A toy robot's end wall carries a narrow tower on a wide beam of bricks. This piece fills the corner on each side of the tower and props its edge.

Requirements, with x measured from the middle of the piece's base and positive away from the tower:
- It sits on two studs at x = -4 and +4 mm, each 4.8 mm across and 1.7 mm high.
- Its top bearing face is 19.2 mm above the base. A plate of the tower grips it there by one stud of the same size at x = -4.
- Nothing is built on the outer half, which should fall away smoothly without a ledge.
- Room on the grid: 16 mm long, 8 mm wide.
- Load: up to 9 N down from a jammed leg; upward, only what one stud's grip passes, about 3 N.
- Indoor use, pressed on and pulled off by children.
- 80,000 a year.

The piece has to grip two studs below, offer one above and slant between them. I mould it in ABS, which is stiff enough for 9 N and springs a little round a stud. A two-part tool does it, since everything draws vertically.

The body is 15.8 x 7.8 mm, 0.2 mm under the grid so that neighbours don't bind. The inner half is flat on top and carries the stud. From the middle the flank drops at about 66 degrees to a toe 1.6 mm high, which avoids a feather edge.

The inside is hollow. Its walls are 1.5 mm thick at the base and press 0.015 mm into the studs. A pin between the two studs grips them from the inner side, and a web ties that tall pin to the walls. The roof is 1.2 mm, and the hollow follows the slant so that no thick lump is left beside the pin. The pin itself is one: it is solid, 3.2 mm across at the base and about 3.5 mm where it runs into the slanted wall, twice as thick as that wall. It cools last and can draw a sink into the flank. A longer hold can't cure that, since the thinner walls through which the pin fills freeze first. The pin must change: a rib 1.2 mm thick and 3.2 mm long, set across the web in its place and drafted like it, touches the studs at the same two points without the lump. Half a degree of draft releases the tall sides.

CAD program (build123d, mm):

```python
"""Slope."""

import math
from build123d import *

PITCH = 8
PLAY = 0.2  # every element is this much under the grid
BRICK_H = 9.6
PLATE_H = 3.2
STUD_D = 4.8
STUD_H = 1.7
CLUTCH = 0.015  # walls and tubes press this far into a stud, about 3 N a stud; brick tools hold 0.005
ROOF = 1.2
TUBE_BORE = 4.7
DRAFT = 0.5
TAPER = math.tan(math.radians(DRAFT))
LEAD_IN = 0.3
SLOPE_TOE = 1.6
CASE_WALL = 1.5
UP = (Align.CENTER, Align.CENTER, Align.MIN)


def grid(nx, ny=1):
    """Points on the pitch, centred on the origin."""
    return [((i - (nx - 1) / 2) * PITCH, (j - (ny - 1) / 2) * PITCH) for i in range(nx) for j in range(ny)]


def span(modules):
    return modules * PITCH - PLAY


def stud(bore=0):
    with BuildPart() as part:
        Cylinder(STUD_D / 2, STUD_H, align=UP)
        chamfer(part.edges().sort_by(Axis.Z)[-1], LEAD_IN)
        if bore:
            Cylinder(bore / 2, STUD_H, align=UP, mode=Mode.SUBTRACT)
    return part.part


def stud_room(nx, ny, depth):
    """The hollow under an element, whose walls and tubes (pins, if it is one stud wide) grip the studs below."""
    reach = STUD_D / 2 - CLUTCH
    draft = DRAFT if depth > PLATE_H else 0
    with BuildPart() as room:
        with BuildSketch():
            Rectangle((nx - 1) * PITCH + 2 * reach, (ny - 1) * PITCH + 2 * reach)
        extrude(amount=depth, taper=draft)
        outer, flare = (PITCH / 2 if ny == 1 else PITCH / math.sqrt(2)) - reach, depth * TAPER
        with Locations(*grid(nx - 1, max(ny - 1, 1))):
            if draft:
                Cone(outer, outer + flare, depth, align=UP, mode=Mode.SUBTRACT)
            else:
                Cylinder(outer, depth, align=UP, mode=Mode.SUBTRACT)
            if ny == 1 and draft:  # a web ties each pin to the walls
                Wedge(ROOF, depth, PITCH, -flare, 0, ROOF + flare, PITCH, rotation=(90, 0, 0), align=(Align.CENTER, Align.MIN, Align.CENTER), mode=Mode.SUBTRACT)
            elif draft:
                Cone(TUBE_BORE / 2, TUBE_BORE / 2 - flare, depth, align=UP)
            elif ny > 1:
                Cylinder(TUBE_BORE / 2, depth, align=UP)
    return room.part


def slope_flank(inset):
    """The side view of the slope, or of its hollow: high at -x, falling to a low toe at +x."""
    half, top = span(2) / 2 - inset, 2 * BRICK_H - (ROOF if inset else 0)
    with BuildSketch(Plane.XZ) as flank:
        Polygon((-PITCH, 0), (PITCH, 0), (PITCH, SLOPE_TOE), (half, SLOPE_TOE + inset / 3), (-inset, top), (-PITCH, top), align=None)
    return flank.sketch


def slope_hollow():
    with BuildPart() as hollow:
        add(stud_room(2, 1, 2 * BRICK_H - ROOF))
        extrude(slope_flank(CASE_WALL), amount=PITCH, both=True, mode=Mode.INTERSECT)
    return hollow.part


with BuildPart() as part:
    with BuildSketch():
        Rectangle(span(2), span(1))
    extrude(amount=2 * BRICK_H, taper=DRAFT)
    extrude(slope_flank(0), amount=PITCH, both=True, mode=Mode.INTERSECT)
    add(slope_hollow(), mode=Mode.SUBTRACT)
    with Locations((-PITCH / 2, 0, 2 * BRICK_H)):
        add(stud())

result = part.part
```
